- Closes a small quadcopter's body; holds motors and circuit board down.
- Datum: seam centre, z up, front −y, mm.
- Frame outline at the seam: R17.5 circle; 33.6 x 23.2 rectangle; block x 4.7–14.2, y 0–14.4, repeated at 180°; R4.9 circles at (7, −15), (−7, 15); diagonal arms 8.8 wide at radius 14, 5 at 34; R4.8 pods at radius 36.1.
- 1.4 screws from below, radius 22, diagonals: frame bosses end at z −0.6, screws at 2.6.
- Motors in pods: 6 diameter, tops z 3.6, pull up 0.16 N, need cooling air. Propeller hubs start at z 5.6; blades sweep R19, above z 6.3 near the hub and above 8 at the tips.
- Board R15.5, top z −0.8; 1.5 pegs at ±(5, 12.6). Landings push it up around (7, −15), on an R3.2 ear with leads soldered in 0.9 holes, centred up to 1.5 from that point.
- Lamp cap on centre: 6.6 diameter, 7.2 flange below z 8.9.
- Close frame notches: +x 4.5 wide above z −1.6, its rim standing out to x 18.1; −x 5 wide above −2.2.
- Sensor leads exit at ±y.
- 200,000 yearly.

Everything here is held from above, so the cover does the clamping and the board and motors need no screws. It is injection moulded in ABS with 0.9 mm walls. The dome rises 10 mm, which clears the lamp cap's flange, and a 6.8 mm hole lets the cap through. Where the blade tips pass over its rounded edge, at radius 17.1, it is down to z 6.3, 1.7 mm under them.

Each motor gets a cap with four ribs, 5.91 mm across their crests. They grip the 6 mm can and step in over its top, so thrust cannot lift it. A 0.5 mm gap above the can and a 4 mm hole let cooling air in. The cap ends 0.6 mm under the hub.

Two posts with 1.7 mm bores slip over the board's pegs and press on the board. A ring at (7, −15) takes the landing blows. Screw bosses are 3 mm at the tip with 1.1 mm pilots.

Tongues close both notches. The lead exits are arches open to the seam, so the core forms them and the tool needs no slides.

The part in CadQuery (millimetres):

```python
"""Cover. Here z = 0 lies 22.6 under the seam: take SEAM_Z off a height to get the brief's z. x and y are the same."""

import math
import cadquery as cq

WALL, RIB_T = 0.9, 1
DRAFT = 1
RIB_DRAFT = 0.6
PLAY = 0.2  # between a moulding and what slips into it
ROTOR_PITCH = 51
ROTOR_R = ROTOR_PITCH / math.sqrt(2)
DIAGONAL = 45
RIM_R = 57.5
SCREW_L = 5
PILOT_D = 1.1
LEAD_IN = 0.3
GUARD_Z = 20.2
GUARD_H = 2.4
SEAM_Z = GUARD_Z + GUARD_H
BELLY_R = 17.5
BELLY_CORNER = 1.6
BAY_L, BAY_W = 33.6, 23.2
BLOCK_X, BLOCK_Y = 14.2, 14.4
TUBE_R = 4.9
FLOOR_RECEIVER_AT = (7, -15)
ARM_ROOT_R, ARM_ROOT_W, ARM_END_R, ARM_END_W = 14, 8.8, 34, 5
BODY_SCREW_R = 22
ARM_BOSS_TOP = 22
POD_R = 4.8
MOTOR_GRIP = 0.09
DOME_Z, DOME_CROWN_R, DOME_EDGE = 32.6, 45, 2
SKIRT_Z, SKIRT_EDGE = 25.2, 1.2
ARM_ROOT_Z, ARM_END_Z, ARM_EDGE, ARM_LEAN = 29, 26.7, 1.8, 4
MOTOR_CAP_Z, MOTOR_CAP_EDGE = 27.6, 1.8
MOTOR_CAP_HOLE, MOTOR_AIR_GAP = 4, 0.5  # cooling air goes in under the hub, over the can and out at the foot's windows
COVER_BOSS_D, MOTOR_GUIDE_L = 3, 2.6
WIRE_PORT_W, WIRE_PORT_H = 5.6, 3.2
MOTOR_D = 6
MOTOR_Z = MOTOR_CAP_Z - WALL - MOTOR_AIR_GAP
CAP_D, CAP_TIP = 6.6, 4.7
CAP_FLANGE_D = 7.2
TOP_CAP_Z = DOME_Z - WALL - 0.2 + CAP_TIP
BOARD_Z = 21
BOARD_T = 0.8
BOARD_EAR_R = 3.2
BOARD_TOP = BOARD_Z + BOARD_T
BOARD_PEG_AT = (5, 12.6)
BOARD_HOLE_D = 1.7
BOARD_CLAMP_D = 3.4
BOARD_STOP_X = 14.4
BOARD_CLAMP_DEPTH = 7.4
JACK_SIZE = (6.4, 5, 4.6)
JACK_NOSE_D = 4.2
JACK_Z = BOARD_Z - JACK_SIZE[2] / 2
JACK_PORT_D = JACK_NOSE_D + 0.3
SLIDE_SWITCH_MID = 1.85  # the switch hangs under the board: its middle lies this far below the board's underside
SLIDE_SWITCH_LEVER_X = 2  # lever size along the travel
SLIDE_SWITCH_LEVER_Y = 1.5  # lever size across
SLIDE_SWITCH_TRAVEL = 2  # travel from one position to the next
LEVER_Z = BOARD_Z - SLIDE_SWITCH_MID
SWITCH_PORT_W, SWITCH_PORT_H = SLIDE_SWITCH_LEVER_X + SLIDE_SWITCH_TRAVEL + 1, SLIDE_SWITCH_LEVER_Y + 1


def tan(degrees):
    return math.tan(math.radians(degrees))


def round_z(shape, count, start=0):
    """Copies of a shape, evenly spaced about z."""
    ring = cq.Workplane()
    for k in range(count):
        ring = ring.union(shape.rotate((0, 0, 0), (0, 0, 1), start + 360 / count * k))
    return ring


def turned(*points):
    """A solid of revolution about z through (r, z) points."""
    return cq.Workplane("XZ").polyline(points).close().revolve(360, (0, 0, 0), (0, 1, 0))


def pin(d, z0, z1, draft=RIB_DRAFT):
    """A round pin of diameter d at z0 that narrows toward z1."""
    return turned((0, z0), (d / 2, z0), (d / 2 - abs(z1 - z0) * tan(draft), z1), (0, z1))


def lead_in_hole(d, z0, z1, draft=0):
    """A hole from z0 to z1 with a chamfer at its mouth, z0; with draft, d is its size half way down."""
    way, lean = math.copysign(1, z1 - z0), abs(z1 - z0) * tan(draft) / 2
    return turned((0, z0), (d / 2 + lean + LEAD_IN / 2, z0), (d / 2 + lean, z0 + way * LEAD_IN), (d / 2 - lean, z1), (0, z1))


def drafted(points, z0, z1, draft=RIB_DRAFT, corner=0):
    """A prism on an anticlockwise polygon at z0 that narrows toward z1."""
    plan = cq.Sketch().polygon([*points, points[0]])
    if corner:
        plan = plan.vertices().fillet(corner)
    prism = cq.Workplane().placeSketch(plan).extrude(abs(z1 - z0), taper=draft)
    if z1 < z0:
        prism = prism.mirror("XY")
    return prism.translate((0, 0, z0))


def corners(x0, x1, width, y=0):
    return [(x0, y - width / 2), (x1, y - width / 2), (x1, y + width / 2), (x0, y + width / 2)]


def softened(body, edge):
    """The body with the edges of its top rounded."""
    return body.faces(">Z").edges().fillet(edge)


def bays(inset, z, edge):
    """What stands out of the round body, from the seam to z: the cell's bay, two corner blocks and two sensor tubes."""
    bay = drafted(corners(inset - BAY_L / 2, BAY_L / 2 - inset, BAY_W - 2 * inset), SEAM_Z, z, DRAFT, BELLY_CORNER - inset)
    block = drafted(corners(BLOCK_X / 3, BLOCK_X - inset, BLOCK_Y - 2 * inset, BLOCK_Y / 2), SEAM_Z, z, DRAFT, BELLY_CORNER - inset)
    tube = pin(2 * (TUBE_R - inset), SEAM_Z, z, DRAFT).translate((*FLOOR_RECEIVER_AT, 0))
    return (
        softened(bay, edge - inset)
        .union(round_z(softened(block, edge - inset), 2))
        .union(round_z(softened(tube, edge - inset), 2))
    )


def arm_plan(inset):
    w0, w1 = ARM_ROOT_W / 2 - inset, ARM_END_W / 2 - inset
    return [(ARM_ROOT_R, -w0), (ARM_END_R, -w1), (ARM_END_R, w1), (ARM_ROOT_R, w0)]


def dome(inset):
    crown = cq.Workplane(origin=(0, 0, DOME_Z - DOME_CROWN_R)).sphere(DOME_CROWN_R - inset)
    return (
        pin(2 * (BELLY_R - inset), SEAM_Z, DOME_Z + 1, DRAFT)
        .intersect(crown)
        .faces("%CONE")
        .edges(">Z")
        .fillet(DOME_EDGE - inset)
    )


def cover_arm(inset):
    """An arm of the cover with the cap for a motor, lying on +x."""
    above = (
        cq.Workplane("XZ")
        .polyline([(ARM_ROOT_R, ARM_ROOT_Z - inset), (ARM_END_R, ARM_END_Z - inset), (ARM_END_R, DOME_Z + 1), (ARM_ROOT_R, DOME_Z + 1)])
        .close()
        .extrude(ARM_ROOT_W, both=True)
    )
    arm = (
        drafted(arm_plan(inset), SEAM_Z, DOME_Z, ARM_LEAN)
        .cut(above)
        .faces(">Z")
        .edges("not |Y")
        .fillet(ARM_EDGE - inset)
    )
    cap = softened(pin(2 * (POD_R - inset), SEAM_Z, MOTOR_CAP_Z - inset, DRAFT), MOTOR_CAP_EDGE - inset)
    return arm.union(cap.translate((ROTOR_R, 0, 0)))


def cover_body(inset):
    return (
        bays(inset, SKIRT_Z - inset, SKIRT_EDGE)
        .union(dome(inset))
        .union(round_z(cover_arm(inset), 4, DIAGONAL))
    )


def wire_port():
    """The arch through which a side emitter's leads leave the cover, lying on +x."""
    start = (BELLY_R - 2, 0, SEAM_Z)
    upper = cq.Workplane(origin=start).box(2.5, WIRE_PORT_W + 1, WIRE_PORT_H + 1, centered=(False, True, False))
    return cq.Workplane("YZ", origin=start).ellipse(WIRE_PORT_W / 2, WIRE_PORT_H).extrude(2.5).intersect(upper)


def motor_guide():
    """One of four crush ribs in a motor's cap: it grips the top of the can and holds it down on its ledge."""
    r, top, tip = (MOTOR_D - MOTOR_GRIP) / 2, MOTOR_CAP_Z - WALL / 2, MOTOR_Z - MOTOR_GUIDE_L
    inner = MOTOR_CAP_HOLE / 2 + LEAD_IN / 2
    return (
        cq.Workplane("XZ")
        .polyline([(inner, top), (inner, MOTOR_Z), (r, MOTOR_Z), (r, tip + 0.6), (r + 0.5, tip), (POD_R, tip), (POD_R, top)])
        .close()
        .extrude(WALL / 2, both=True)
    )


def ear_ring():
    """Stands on the board's ear, round the solder joints there: a landing's blow comes up through the board and goes into the cover."""
    bore, lean = BOARD_EAR_R - WALL, (DOME_Z - BOARD_TOP) * tan(RIB_DRAFT)
    return turned((bore, BOARD_TOP), (BOARD_EAR_R, BOARD_TOP), (BOARD_EAR_R + lean, DOME_Z), (bore - lean, DOME_Z))


def cover_fittings():
    """Screw bosses, motor guides, the board's clamps and stops."""
    tip = ARM_BOSS_TOP
    grown = lambda z: 2 * (DOME_Z - z) * tan(RIB_DRAFT)
    boss = pin(COVER_BOSS_D + grown(tip), DOME_Z, tip).translate((BODY_SCREW_R, 0, 0))
    guides = round_z(motor_guide(), 4, DIAGONAL).translate((ROTOR_R, 0, 0))
    clamp = pin(BOARD_CLAMP_D + grown(BOARD_TOP), DOME_Z, BOARD_TOP).translate((*BOARD_PEG_AT, 0))
    stop = drafted(corners(BOARD_STOP_X, BELLY_R - WALL - 0.1, RIB_T + grown(BOARD_TOP)), DOME_Z, BOARD_TOP).union(
        drafted(corners(BELLY_R - 2, BELLY_R, RIB_T + grown(SEAM_Z)), DOME_Z, SEAM_Z)
    )
    room = (
        dome(WALL / 2)
        .union(pin(2 * TUBE_R - WALL, SEAM_Z, SKIRT_Z - WALL / 2, 0).translate((*FLOOR_RECEIVER_AT, 0)))
        .union(round_z(cover_arm(WALL / 2), 4, DIAGONAL))
        .union(pin(2 * RIM_R, BOARD_Z, SEAM_Z, 0))
    )
    return (
        round_z(boss, 4, DIAGONAL)
        .union(round_z(guides, 4, DIAGONAL))
        .union(round_z(clamp, 2))
        .union(ear_ring().translate((*FLOOR_RECEIVER_AT, 0)))
        .union(round_z(stop, 2))
        .intersect(room)
    )


def make_cover():
    cover = cover_body(0).cut(cover_body(WALL)).union(cover_fittings())
    for side, width, bottom in ((1, JACK_PORT_D, JACK_Z + JACK_PORT_D / 2), (-1, SWITCH_PORT_W, LEVER_Z + SWITCH_PORT_H / 2)):
        x = side * (BELLY_R - RIB_T / 2 - 0.1)
        cover = cover.union(drafted(corners(x - RIB_T / 2, x + RIB_T / 2, width - 0.3), SEAM_Z + 0.3, bottom))  # tongues that close the notches
    pilot = lead_in_hole(PILOT_D, ARM_BOSS_TOP, GUARD_Z + SCREW_L + 1.3, RIB_DRAFT).translate((BODY_SCREW_R, 0, 0))
    peg_hole = lead_in_hole(BOARD_HOLE_D, BOARD_TOP, BOARD_TOP + BOARD_CLAMP_DEPTH, RIB_DRAFT).translate((*BOARD_PEG_AT, 0))
    cap_hole = lead_in_hole(MOTOR_CAP_HOLE, MOTOR_CAP_Z - WALL, MOTOR_CAP_Z).translate((ROTOR_R, 0, 0))
    return (
        cover.cut(round_z(wire_port(), 2, 90))
        .cut(round_z(pilot, 4, DIAGONAL))
        .cut(round_z(peg_hole, 2))
        .cut(round_z(cap_hole, 4, DIAGONAL))
        .cut(pin(CAP_FLANGE_D + 0.4, SEAM_Z, TOP_CAP_Z - CAP_TIP, 0))
        .cut(lead_in_hole(CAP_D + PLAY, TOP_CAP_Z - CAP_TIP, DOME_Z))
    )


result = make_cover()
```
